- Insulates a circuit board's solder pins from the aluminium deck below, in case the board flexes or grit gets in.
- Board: 80 x 54 mm. Its longest pins end 2.1 mm above the deck.
- Four round standoffs, 4.2 mm across, rise from the deck 36 mm to either side of the board's middle lengthwise and 23 mm crosswise.
- From the same middle, a steel foot begins 41.5 mm ahead, and a strap slot 29.5 mm inboard. The deck's edge is 28 mm outboard.
- The deck belongs to a small rover that shakes on gravel; dry and dusty.
- The board carries 12.6 V at most.
- Need: 5 a year.

At 12.6 V almost any plastic film insulates well enough. What matters is that pins don't pierce it and that it stays put on a shaking deck. I choose self-adhesive PET film 0.5 mm thick, which is tough and still leaves 1.6 mm of air under the longest pins.

For five a year it is laser-cut from sheet, with no cutting die to pay for. The outline is 82 x 56 mm with 2 mm corners. That is 1 mm beyond the board all round, so a pin near the board's edge still has film below it. The outer edge ends flush with the deck, and the front stops 0.5 mm short of the steel foot.

Four 5 mm holes leave 0.4 mm round each standoff. The film drops over them by hand and sticks down flat without riding up on the metal.

CAD program (FreeCAD, mm):

```python
"""Liner."""

import FreeCAD as App
import Part
from FreeCAD import Vector

BOARD_L = 80
BOARD_W = 54
BOARD_R = 2
BOARD_HOLES = [(x, y) for x in (-36, 36) for y in (-23, 23)]
LINER_L, LINER_W, LINER_T, LINER_HOLE = BOARD_L + 2, BOARD_W + 2, 0.5, 5

liner = Part.makeBox(LINER_L, LINER_W, LINER_T, Vector(-LINER_L / 2, -LINER_W / 2, 0))
corners = [e for e in liner.Edges if abs(e.Length - LINER_T) < 1e-6]
liner = liner.makeFillet(BOARD_R, corners)

holes = [
    Part.makeCylinder(LINER_HOLE / 2, LINER_T + 2, Vector(x, y, -1))
    for x, y in BOARD_HOLES
]
liner = liner.cut(holes)

result = liner
Part.show(result)
```
